- Encloses a belt stage between a module's drive shaft and its gearbox, and carries gearbox and motor.
- Datum: the drive shaft's axis and the block's side face.
- Block: four M5 threads on 60 x 38; a 58 mm collar round the shaft, 4 high. The collar belongs to the shaft's loose bearing carrier, which only the housing keeps in the block; a 26 mm sleeve turns inside it. The bed lies 39 below the axis.
- Gearbox axis: 120 away and 9 higher, adjustable ±2. Its round base, 64 x 7.6, slides in the housing. Its mounting plate sits on the block's side, with four M5 on a 74 square.
- An M4 screw from the outer end pulls the base, 3.8 from the datum face.
- Inside: two pulleys turn, each with two 70 mm discs, the inner ones from 9 out; parts reach 48.5 out.
- Loads: 800 N belt pull, 24 out from the datum face, 25 N m reaction, 4.3 kg of drive hanging with 5 N m.
- Removable cover, M4 earth point, IP40. 300 a year.

Both shaft positions, the sliding seat and the mounting faces belong to one piece, so it is milled from 6061-T6 and anodised. At 300 a year a casting would still need all those faces machined.

The 8 mm floor does the work. A 58 bore, 4 deep, centres it on the collar and keeps the bearing carrier in, and an oval opening, 64.2 by 68.2, guides the gearbox's base over its 4 mm. The belt's pull runs along this floor, from the gearbox's plate to the collar and the block. It acts 20 mm off the floor's middle, so it also bends the floor: 800 N x 20 mm = 16 N m, or 16 MPa in the full 95.5 x 8 section and at most 48 MPa in the 31.3 mm of width left beside the oval opening; 6061-T6 yields at about 240. Four countersunk M5 hold it to the block, clear of the pulley.

The floor bears that alone, so the walls, which enclose and stiffen it, are 4 mm, the lower one 3.5, thickened to posts at the six M4 cover screws. Pocket corners have an 8.5 radius for a stiff cutter. The drive pulley sits 9 mm below the pocket's middle, so a 73 mm round recess thins the lower wall to 2 there and gives its disc 1.5 mm. The end face takes the pull screw's hole and the earth thread.

Anodising insulates, so the earth thread and the face under its washer are masked and stay bare. So is the housing's face toward the block and the gearbox's plate, which is bare aluminium, or the earth would end in the housing and not reach the module and the drive. The block's designer is asked to keep the block's side bare under the housing too, and to carry the earth on from there into the module.

The underside lies 38.5 below the axis, 0.5 off the bed. At 39 it would have no gap, and a housing that sits a little low or tilted would lift the module: a turn of 0.1 mm at the block's screws, 35.5 from the axis, lowers the far end, 167.5 away, by 0.47. The cover's designer is asked to take the same 0.5 mm off the cover's lower edge.

CAD program (CadQuery, mm):

```python
"""Transfer housing. Origin on the drive shaft's axis, in the block's side face; x toward the gearbox, y down, z outward."""

import math
import cadquery as cq

PITCH = {3: 0.5, 4: 0.7, 5: 0.8, 6: 1.0}
CORE = {3: 2.5, 4: 3.3, 5: 4.2, 6: 5.0}
CLEAR = {3: 3.4, 4: 4.5, 5: 5.5, 6: 6.6}
SINK = {4: 8.96, 5: 11.2}  # ISO 10642 heads
RUN_OUT = 2  # pitches of core hole under a blind thread
LEAD_IN = 0.5
AXIS_Z = 39
BED_GAP = 0.5  # the bed lies AXIS_Z below the axis; the underside keeps clear of it
RELIEF_D = 36
CARRIER_D, CARRIER_T = 58, 4
CENTRES = 120
CASE_L = 214
CASE_H = 96
CASE_DEEP = 59
CASE_BACK = 46.5
CASE_FLOOR, CASE_WALL, CASE_R, CASE_POST, CASE_SCREW_IN, CASE_THREAD = 8, 4, 8.5, 10, 5, 10.5
CASE_BOLTS, MIDDLE_POST, DISC_ROOM = (60, 38), 100, 73
ADJUST = 4
EARTH_ASIDE = 20
EARTH_THREAD = 9
BASE_D = 64
BASE_T = 7.6
BASE_PLAY = 0.2
MOTOR_Z = CASE_H / 2
SLANT = math.degrees(math.asin((MOTOR_Z - AXIS_Z) / CENTRES))
MOTOR_DX, MOTOR_DY = CENTRES * math.cos(math.radians(SLANT)), AXIS_Z - MOTOR_Z
MOUNT_SCREWS = (74, 74)


def corners(length, width, middle=(0, 0)):
    return [(middle[0] + a * length / 2, middle[1] + b * width / 2) for a, b in ((-1, -1), (1, -1), (1, 1), (-1, 1))]


def about(size, middle=0):
    return middle - size / 2, middle + size / 2


CASE_MIDDLE = (CASE_L / 2 - CASE_BACK, MOTOR_DY)
CASE_SCREWS = [(x, y) for x in (CASE_SCREW_IN - CASE_BACK, MIDDLE_POST, CASE_L - CASE_BACK - CASE_SCREW_IN) for y in about(CASE_H - 2 * CASE_SCREW_IN, MOTOR_DY)]
JACK_POINT, EARTH_POINT = (MOTOR_DY, BASE_T / 2), (MOTOR_DY + EARTH_ASIDE, CASE_FLOOR / 2)
JACK_WALL = CASE_L - CASE_BACK - MOTOR_DX - BASE_D / 2
MOUNT_POINTS = corners(*MOUNT_SCREWS, (MOTOR_DX, MOTOR_DY))

floor = cq.Workplane("XY", origin=(0, 0, CASE_FLOOR))
top = cq.Workplane("XY", origin=(0, 0, CASE_DEEP))
end = cq.Workplane("YZ", origin=(CASE_L - CASE_BACK, 0, 0))


def case_pocket():
    """The housing's room: thin walls, with a post at each of the cover's screws."""
    posts = floor.pushPoints(CASE_SCREWS).circle(CASE_POST / 2).extrude(CASE_DEEP)
    disc = floor.circle(DISC_ROOM / 2).extrude(CASE_DEEP)
    return (
        floor.pushPoints([CASE_MIDDLE])
        .rect(CASE_L - 2 * CASE_WALL, CASE_H - 2 * CASE_WALL)
        .extrude(CASE_DEEP)
        .cut(posts)
        .edges("|Z")
        .fillet(CASE_R)
        .union(disc)
    )


# the carrier's seat with its lead-in, and the relief behind it
seat = (
    cq.Workplane("XZ")
    .polyline([
        (0, 0),
        (CARRIER_D / 2 + LEAD_IN, 0),
        (CARRIER_D / 2, LEAD_IN),
        (CARRIER_D / 2, CARRIER_T),
        (RELIEF_D / 2, CARRIER_T),
        (RELIEF_D / 2, CASE_FLOOR),
        (0, CASE_FLOOR),
    ])
    .close()
    .revolve(360, (0, 0), (0, 1))
)

case_top = MOTOR_DY - CASE_H / 2
part = (
    cq.Workplane("XY")
    .box(CASE_L, AXIS_Z - BED_GAP - case_top, CASE_DEEP, centered=False)
    .translate((-CASE_BACK, case_top, 0))
    .cut(case_pocket())
    .cut(seat)
)

# motor base, bolts and mount screws through the floor
part = (
    part.copyWorkplane(floor)
    .pushPoints([(MOTOR_DX, MOTOR_DY)])
    .slot2D(BASE_D + BASE_PLAY + ADJUST, BASE_D + BASE_PLAY)
    .cutBlind(-CASE_FLOOR)
    .copyWorkplane(floor)
    .pushPoints(corners(*CASE_BOLTS))
    .cskHole(CLEAR[5], SINK[5], 90, CASE_FLOOR)
    .copyWorkplane(floor)
    .pushPoints(MOUNT_POINTS)
    .hole(5, CASE_FLOOR)
)

# cover screws: blind threads with their core holes
part = (
    part.copyWorkplane(top)
    .pushPoints(CASE_SCREWS)
    .hole(4, CASE_THREAD)
    .copyWorkplane(top)
    .pushPoints(CASE_SCREWS)
    .hole(CORE[4], CASE_THREAD + RUN_OUT * PITCH[4])
)

# jack screw and earth thread in the end wall
part = (
    part.copyWorkplane(end)
    .pushPoints([JACK_POINT])
    .hole(CLEAR[4], JACK_WALL)
    .copyWorkplane(end)
    .pushPoints([EARTH_POINT])
    .hole(4, EARTH_THREAD)  # masked from anodising, with its washer's seat and the face at z = 0
    .copyWorkplane(end)
    .pushPoints([EARTH_POINT])
    .hole(CORE[4], EARTH_THREAD + RUN_OUT * PITCH[4])
)

result = part
```
